Design the bed of one drink lane. It lies on a glass shelf, carries 19 N of cans on two rows of rollers and guides a sprung pusher between them. Heights are from the glass, widths about the centreline.

- **Roller cages**, centred 20.5 mm each side: 17.2 mm wide, from 1.2 to 10.2 mm high. Roller barrels are 14 mm long with tops at 12.5 mm; pins are 16.6 mm overall, reach 10.6 mm high and must be kept in.
- **Pusher:** its sled has runners 20.5 mm wide, 7.4 to 10.5 mm high, under a 16 mm neck. A 60 N push at its very top tips it with about 105 N.
- **Below it:** a pinion 17.6 mm across, 3.6 to 5.6 mm high, and a gear rack 3.2 mm wide, 1.2 to 5.6 mm high, its back 10.4 mm to the left.
- **Spring strip**, 12.7 mm wide, lying at 2.2 mm; its coil, as wide and 16.5 mm across, rides on it in the pusher, between the ledges; 3 mm rivet 6 mm from the front, its head 5.5 × 0.8 mm underneath.
- **End plugs** with 4.4 mm studs, 7 mm in. Length 335 mm.

Yearly need: 250,000.

All the guiding runs lengthwise, so this is an extruded ABS section, 61 × 12 mm, sawn to length. Moulding would need long slides to free the lips.

Each roller channel is 17.6 mm wide inside and 15.2 mm at its mouth. The barrels stand through the mouth, 0.5 mm above the track, while the lips cover the pin ends.

In the middle, ledges at 7.4 mm carry the runners, and 1.2 mm lips above them take the tipping force; at 105 N the ledge ends may set slightly. The 16.5 mm throat leaves the neck 0.25 mm a side. The ledges stop 14.4 mm apart, so the pinion reaches beneath them to the gear rack in its gutter.

The strip's bed is raised to 2.2 mm and hollow below by 1 mm, so the 0.8 mm rivet head stays off the glass.

Walls are 1.2 mm throughout, for even cooling. Six holes are drilled from above: four of 5 mm for studs and two of 3.2 mm for the rivet. With both ends alike, either can be the front.

The model, in FreeCAD:

```python
"""Track. Along y: two roller channels, and the sled's channel between them. Both ends are alike."""

import FreeCAD as App
import Part
from FreeCAD import Vector

MODULE = 0.8
PINION_TEETH = 20
PITCH_R = MODULE * PINION_TEETH / 2
TRACK_L, TRACK_H, TRACK_R, WALL = 335, 12, 0.2, 1.2
ROW_X, ROW_W, ROW_MOUTH = 20.5, 20, 15.2
TRACK_W, CHANNEL_W, THROAT_W = 2 * ROW_X + ROW_W, 2 * ROW_X - ROW_W, 16.5
ROOM_W, ROOM_TOP = ROW_W - 2 * WALL, TRACK_H - WALL  # inside a roller channel
BED_W, BED_Z = 14, 2.2  # the strip's bed, raised over the rivet's head; the gear rack stands in the gutter beside it
LEDGE_Z, LIP_T = 7.4, 1.2  # the sled runs on the ledges, under the lips
STUD_HOLE, STUD_IN = 5, 7
RIVET_HOLE, RIVET_IN = 3.2, 6


def bar(width, low, high, x=0):
    """Bar as long as the track, centred on x, from low to high."""
    return Part.makeBox(width, TRACK_L, high - low, Vector(x - width / 2, -TRACK_L / 2, low))


track = bar(TRACK_W, 0, TRACK_H)

# Room for the cages, and for the barrels between the lips that shut the pins in
for x in (-ROW_X, ROW_X):
    track = track.cut(bar(ROOM_W, WALL, ROOM_TOP, x))
    track = track.cut(bar(ROW_MOUTH, WALL, TRACK_H + WALL, x))

# Room for gear rack and pinion, for the coil, for the runners and for the sled
for width, low, high in (
    (CHANNEL_W, WALL, LEDGE_Z - WALL),
    (2 * (PITCH_R - MODULE), WALL, LEDGE_Z),
    (CHANNEL_W, LEDGE_Z, TRACK_H - LIP_T),
    (THROAT_W, LEDGE_Z, TRACK_H),
):
    track = track.cut(bar(width, low, high))

track = track.fuse(bar(BED_W, 0, BED_Z))
track = track.cut(bar(BED_W - 2 * WALL, 0, BED_Z - WALL)).removeSplitter()
long_edges = [e for e in track.Edges if abs(e.tangentAt(e.FirstParameter).y) > 0.99]
track = track.makeFillet(TRACK_R, long_edges)

for y in (STUD_IN - TRACK_L / 2, TRACK_L / 2 - STUD_IN):
    for x in (-ROW_X, ROW_X):
        track = track.cut(Part.makeCylinder(STUD_HOLE / 2, TRACK_H + 2, Vector(x, y, -1)))
for y in (RIVET_IN - TRACK_L / 2, TRACK_L / 2 - RIVET_IN):
    track = track.cut(Part.makeCylinder(RIVET_HOLE / 2, TRACK_H + 2, Vector(0, y, -1)))

result = track
Part.show(result)
```
